We need the bottom of a 3.1 kg bench mixer, 10,000 a year. It carries everything and should bring 0.8 to 1 kg itself. Datum: bench level, mid-plane, y to the rear.

- Four rubber feet with 6 mm stems that grip 4 mm, at (±39, -71) and (±56, 78). They hold the underside 7 mm up.
- An iron block stands on the inner floor at z 11, on M4 countersunk screws at (±46, -18) and (±46, 42).
- The cover, 154 x 210 with 3 mm walls, meets you at z 17.3. Its screw bosses end at z 38, at (±43, -40) and (±47, 65), for 3.5 x 13 tapping screws from below. Its front is a control panel 2.5 mm thick, whose outside rises to the rear at 35 degrees through y -77.4, z 39.3; the base must stay clear below it.
- A circuit board's underside lies at z 17.9, with M3 screws at (±34.5, 63) and (±16, 92).
- A socket's 7.8 mm nose ends at y 101.3, z 26, in a cover notch 13.5 wide at its top, z 32.6, widening 3 degrees a side.

Fingers must get under it to lift it. It is wiped with ethanol and bleach.

The base must add mass and hold many fixed points, so I die-cast it in zinc: one tool gives every post and boss, and the 4 mm floor alone weighs about 0.7 kg. Powder coat protects it.

The posts are cored from below with a 7.3 mm bore that stops 3 mm short of the top. That leaves walls of about 2 mm and lets a 13 mm screw reach the cover's boss. A lip 2.5 mm high stands 0.5 mm inside the cover's wall and locates it.

At the rear an upright tab fills the notch with 0.3 mm to spare and leans with it. Its 8.3 mm hole for the socket is drilled, since it lies across the die's pull. The board's M3 threads are blind, so no spill comes up through them.

For lifting, front and rear have recesses nearly 3 mm deep that reach 13.5 mm above the bench, and the sides are scooped out underneath.

The part in build123d (millimetres):

```python
"""Base."""

import math
from functools import cache
from itertools import accumulate, pairwise
from build123d import *

FOOT_H = 7
SEAM_Z = 17.3
FLOOR_Z = FOOT_H + 4
WALL, FLANK_WALL, DRAFT = 2.5, 3, 1
FLANK = [(0, -105, 0, -94), (16, -104.5, 12, -93.5), (30, -103, 22, -92), (39, -99.5, 28.5, -89.5), (45, -93, 32.5, -85),
         (49, -83.5, 36, -78), (54.5, -66, 42, -64), (63, -44, 49.5, -44), (70.5, -20, 54.5, -21), (75, 4, 56.5, 3),
         (77, 35, 57.5, 31), (76.5, 62, 57.5, 56), (75.3, 79, 57.5, 71), (74.4, 88.5, 57.3, 79), (72, 93.5, 55.7, 83),
         (67, 96.5, 52, 85), (57, 99, 44, 85.5), (32, 103.3, 24.5, 86), (0, 105, 0, 86.5)]
NOTCH_W = 13.5
NOTCH_Z = 32.6
SOCKET_Y = 101.3
SOCKET_Z = 26
NOSE_HOLE = 8.3
NOTCH_LEAN, TAB_GAP = 3, 0.3  # the notch widens downward, as the mould's halves shut along its sides
CASE_SCREWS = [(s * x, y) for x, y in ((43, -40), (47, 65)) for s in (-1, 1)]
POST_Z = 38  # where the base's posts meet the housing's bosses
PANEL_TILT = 35
PANEL = Plane((0, -77.4, 39.3), x_dir=(1, 0, 0), z_dir=Vector(0, 0, 1).rotate(Axis.X, PANEL_TILT))
BOARD_T = 1.6
BASE_DRAFT, BASE_WALL, LIP_H, LIP_PLAY = 1.1, 5.5, 2.5, 0.5  # the rim's lean over its height
FEET = [(s * x, y) for x, y in ((39, -71), (56, 78)) for s in (-1, 1)]
STEM_D = 6
END_GRIPS, END_GRIP_Z, END_GRIP_DEPTH = [(-105, 59), (105, 86)], 13.5, 3  # y, width
SIDE_GRIP = [(70.3, FOOT_H), (73.5, 11), (78, 15.5)]  # x, z
SIDE_GRIP_END = [(77.5, FOOT_H), (73, 12.3), (63, 15.5)]  # y, z
CHASSIS_SCREWS = [(x, y) for x in (-46, 46) for y in (-18, 42)]
CONTROL_Y = 77.5
SOCKET_AXIS = 6.5
TAB_T = 2.3
CONTROL_Z = SOCKET_Z - SOCKET_AXIS - BOARD_T
CONTROL_SCREWS = [(s * x, y) for x, y in ((34.5, -14.5), (16, 14.5)) for s in (-1, 1)]
PITCH, TAP_ROOM = {3: 0.5, 4: 0.7}, 2  # coarse threads, and the pitches drilled below a tap
BOARD_TAP = 7.3
UP = (Align.CENTER, Align.CENTER, Align.MIN)
DOWN = (Align.CENTER, Align.CENTER, Align.MAX)


def slope(angle):
    return math.tan(math.radians(angle))


def peg(d, h, draft=DRAFT, mode=Mode.ADD):
    """A drafted round, d across at its tip, which stands h above its root (below it, if h is negative)."""
    root = d / 2 + abs(h) * slope(draft)
    return Cone(root, d / 2, h, align=UP, mode=mode) if h > 0 else Cone(d / 2, root, -h, align=DOWN, mode=mode)


def turned(*points, mode=Mode.ADD):
    """Revolves an outline of (r, z) points about Z."""
    return add(Solid.revolve(Face(Wire.make_polygon([(r, 0, z) for r, z in points])), 360, Axis.Z), mode=mode)


def drilled(d, depth):
    """A blind hole, down from z = 0, that ends in the drill's point."""
    turned((0, 0), (d / 2, 0), (d / 2, -depth), (0, -depth - d / 2 * slope(31)), mode=Mode.SUBTRACT)


def tapped(size, depth):
    """A metric thread in its tap drill's hole."""
    Cylinder(size / 2, depth, align=DOWN, mode=Mode.SUBTRACT)
    drilled(size - PITCH[size], depth + TAP_ROOM * PITCH[size])


def outline(z, lean=0, inset=0):
    """The body in plan at height z."""
    mirrored = lambda half: [Vector(-p.X, p.Y) for p in half[:0:-1]] + half[:-1]
    seam = mirrored([Vector(row[:2]) for row in FLANK])
    knots = [0, *accumulate((b - a).length for a, b in pairwise(seam + seam[:1]))]
    ring = [p + (q - p) * lean for p, q in zip(seam, mirrored([Vector(row[2:]) for row in FLANK]))]
    edge = Edge.make_spline(ring, periodic=True, parameters=knots)
    ring = [p + edge.tangent_at(p).rotate(Axis.Z, 90) * inset + Vector(0, 0, z) for p in ring]
    return Face(Wire([Edge.make_spline(ring, periodic=True, parameters=knots)]))


@cache
def base_casting():
    with BuildPart() as grips:
        for y, width in END_GRIPS:
            with BuildSketch(Plane.XZ.offset(-y - 10)) as notch:
                with Locations((0, FOOT_H - 1)):
                    Trapezoid(width + 1, END_GRIP_Z - FOOT_H + 1, 80, align=(Align.CENTER, Align.MIN))
                fillet(notch.vertices().group_by(Axis.Y)[-1], 2)
            extrude(amount=20)
        loft([outline(FOOT_H - 2, 0, END_GRIP_DEPTH + 0.8), outline(SEAM_Z, 0, END_GRIP_DEPTH)], mode=Mode.SUBTRACT)
    with BuildPart() as side_grip:
        for plane, arc, start, length in ((Plane.XZ, SIDE_GRIP, -80, 110), (Plane.YZ, SIDE_GRIP_END, 60, 30)):
            far = 85 if plane == Plane.XZ else -40
            with BuildSketch(plane.offset(start)):
                with BuildLine():
                    ThreePointArc(arc)
                    Polyline(arc[2], (far, arc[2][1]), (far, FOOT_H), arc[0])
                make_face()
            extrude(amount=length, mode=Mode.ADD if plane == Plane.XZ else Mode.INTERSECT)
    with BuildPart() as room:
        loft([outline(z, 0, BASE_WALL + more) for z, more in ((FLOOR_Z, 2), (FLOOR_Z + 2, 0.2), (SEAM_Z + LIP_H + 1, -0.1))], ruled=True)
    with BuildPart() as lip:  # locates the housing, and is bevelled under the panel
        loft([outline(SEAM_Z, 0, FLANK_WALL + LIP_PLAY), outline(SEAM_Z + LIP_H, 0, FLANK_WALL + 2 * LIP_PLAY)])
        split(bisect_by=PANEL.offset(-WALL - LIP_PLAY), keep=Keep.BOTTOM)
    with BuildPart() as base:
        loft([outline(FOOT_H, 0, BASE_DRAFT), outline(SEAM_Z)])
        add(lip.part)
        add([room.part, grips.part, side_grip.part, side_grip.part.mirror(Plane.YZ)], mode=Mode.SUBTRACT)
        # Upright tab in the housing's notch
        for drop in (0, NOTCH_Z - FLOOR_Z):
            with BuildSketch(Plane((0, SOCKET_Y - TAB_T / 2, NOTCH_Z - TAB_GAP - drop))):
                Rectangle(NOTCH_W - 2 * TAB_GAP + 2 * drop * slope(NOTCH_LEAN), TAB_T - 0.4 + 2 * drop * slope(DRAFT))
        loft(ruled=True)
        # Posts for the housing, bosses for the control board, holes for chassis and feet
        with Locations(*[(x, y, FLOOR_Z) for x, y in CASE_SCREWS]):
            peg(11.5, POST_Z - FLOOR_Z)
        with Locations(*[(x, y, FOOT_H) for x, y in CASE_SCREWS]):
            peg(7.3, POST_Z - 3 - FOOT_H, 1.2, Mode.SUBTRACT)
            peg(3.9, POST_Z - FOOT_H, 2, Mode.SUBTRACT)
        with Locations((0, CONTROL_Y, FLOOR_Z)), Locations(*CONTROL_SCREWS):
            peg(6.5, CONTROL_Z - FLOOR_Z, 2)
        with Locations(*[(x, y, FOOT_H) for x, y in CHASSIS_SCREWS]):
            peg(4.5, FLOOR_Z - FOOT_H, 3, Mode.SUBTRACT)
            Cone(4.6, 2, 2.6, align=UP, mode=Mode.SUBTRACT)
        with Locations(*[(x, y, FOOT_H) for x, y in FEET]):
            peg(STEM_D, FLOOR_Z - FOOT_H, 3, Mode.SUBTRACT)
    return base.part


@cache
def make_base():
    with BuildPart() as base:
        add(base_casting())
        with Locations((0, SOCKET_Y, SOCKET_Z)):  # the socket's nose fills it, flush with the tab
            Cylinder(NOSE_HOLE / 2, 2 * TAB_T + 1, rotation=(90, 0, 0), mode=Mode.SUBTRACT)
        with Locations((0, CONTROL_Y, CONTROL_Z)), Locations(*CONTROL_SCREWS):
            tapped(3, BOARD_TAP)
    return base.part


result = make_base()
```
